In a robot's upper arm, a motor drives the elbow joint by a toothed belt, and this part holds the motor. Datum: the elbow axis, x forward, z up the arm.

The motor's axis lies at (−13, −136.5). It has a 60 mm square flange, a 50 mm pilot and four M5 clearance holes on a 70 mm circle; it weighs 1.2 kg and hangs inward. The casting offers three M5 threads at (−38, −93), (30, −93) and (34, −143), level with the motor's face. The pulley's hub begins 8 mm outside that face, and the belt runs 24 mm outside it, pulling 200 N toward the elbow. The endless belt has to be slipped on and then tensioned. A cover's post, 12.5 mm across, stands at (0, −178). 30 a year, closed in.

Tensioning an endless belt means moving the motor, so the three M5 screws pass through slots along z with 3 mm of travel. The belt's centre line runs within 6° of that direction, so nearly all the travel goes into tension.

The motor's screws come from its own side, so the plate itself is tapped M5. In 6 mm of steel that is 1.2 diameters of thread, and the plate still clears the pulley's hub by 2 mm. In aluminium the same 6 mm would hold less.

A 50.4 mm hole takes the pilot. The outline keeps 6.8 mm of metal beside it and stops about 3 mm short of the cover's post.

S235 is laser cut, drilled and tapped in a jig, and zinc plated. The plate is flat, so there is nothing to bend.

CAD program (FreeCAD, mm):

```python
"""J3 motor plate. Here x is forward and y up the arm, from the shoulder's axis (J2); the elbow's axis (J3), the brief's datum, is at y = 365. The motor's face lies on z = 0, and z points outward to the belt."""

import math
import FreeCAD as App
import Part
from FreeCAD import Vector

Z = Vector(0, 0, 1)
CLEAR = {2.5: 2.9, 3: 3.4, 4: 4.5, 5: 5.5, 6: 6.6, 8: 9, 10: 11}  # clearance holes


def ring(pcd, count, start=0):
    """Spots evenly spaced on a circle."""
    return [(pcd / 2 * math.cos(a), pcd / 2 * math.sin(a)) for a in (math.radians(start + 360 * k / count) for k in range(count))]


UPPER_ARM = 365  # J2 to J3

# The AC servo motor. Its face lies on z = 0, the shaft points up.
SERVO_200 = {"pilot": 50, "pcd": 70, "count": 4, "screw": 5}

# The HTD belt from the motor to the reducer's input.
J3_STAGE = {"pitch": 5, "motor_teeth": 24, "teeth": 36, "belt": 85}


def centres(stage):
    r1, r2 = [n * stage["pitch"] / (2 * math.pi) for n in (stage["teeth"], stage["motor_teeth"])]
    free = stage["belt"] * stage["pitch"] - math.pi * (r1 + r2)
    return (free + math.sqrt(free ** 2 - 8 * (r1 - r2) ** 2)) / 4


MOTOR_PLATE_T = 6
J3_MOTOR_X = -13
J3_MOTOR = (J3_MOTOR_X, UPPER_ARM - math.sqrt(centres(J3_STAGE) ** 2 - J3_MOTOR_X ** 2))
J3_PLATE_SCREWS = [(-38, 272), (30, 272), (34, 222)]


def plate(points, thickness, radius):
    """A polygon with rounded corners, cut from plate."""
    corners = [Vector(u, v, 0) for u, v in points]
    blank = Part.Face(Part.makePolygon(corners + corners[:1])).extrude(Z * thickness)
    upright = [e for e in blank.Edges if e.BoundBox.ZLength > thickness / 2]
    return blank.makeFillet(radius, upright)


def slots(spots, thread, thickness, travel=3):
    """Slots along y for screws, to tension a belt."""
    r = CLEAR[thread] / 2
    cuts = []
    for u, v in spots:
        low, high = v - travel / 2, v + travel / 2
        a, b = Vector(u + r, low, 0), Vector(u + r, high, 0)
        c, d = Vector(u - r, high, 0), Vector(u - r, low, 0)
        wire = Part.Wire([
            Part.LineSegment(a, b).toShape(),
            Part.Arc(b, Vector(u, high + r, 0), c).toShape(),
            Part.LineSegment(c, d).toShape(),
            Part.Arc(d, Vector(u, low - r, 0), a).toShape(),
        ])
        cuts.append(Part.Face(wire).extrude(Z * thickness))
    return cuts


def motor_holes(servo, at, thick):
    """The motor's pilot and its screws. A thread stands at its major diameter."""
    pilot = Part.makeCylinder((servo["pilot"] + 0.4) / 2, thick, Vector(at[0], at[1], 0))
    screws = [Part.makeCylinder(servo["screw"] / 2, thick, Vector(at[0] + u, at[1] + v, 0))
              for u, v in ring(servo["pcd"], servo["count"], 45)]
    return [pilot] + screws


def j3_motor_plate():
    x, z = J3_MOTOR
    shape = plate([(x - 32, z - 26), (x - 26, z - 32), (x + 32, z - 32), (x + 56, z - 14), (x + 56, 283), (x - 34, 283)], MOTOR_PLATE_T, 2)
    return shape.cut(slots(J3_PLATE_SCREWS, 5, MOTOR_PLATE_T) + motor_holes(SERVO_200, J3_MOTOR, MOTOR_PLATE_T))


result = j3_motor_plate()
Part.show(result)
```
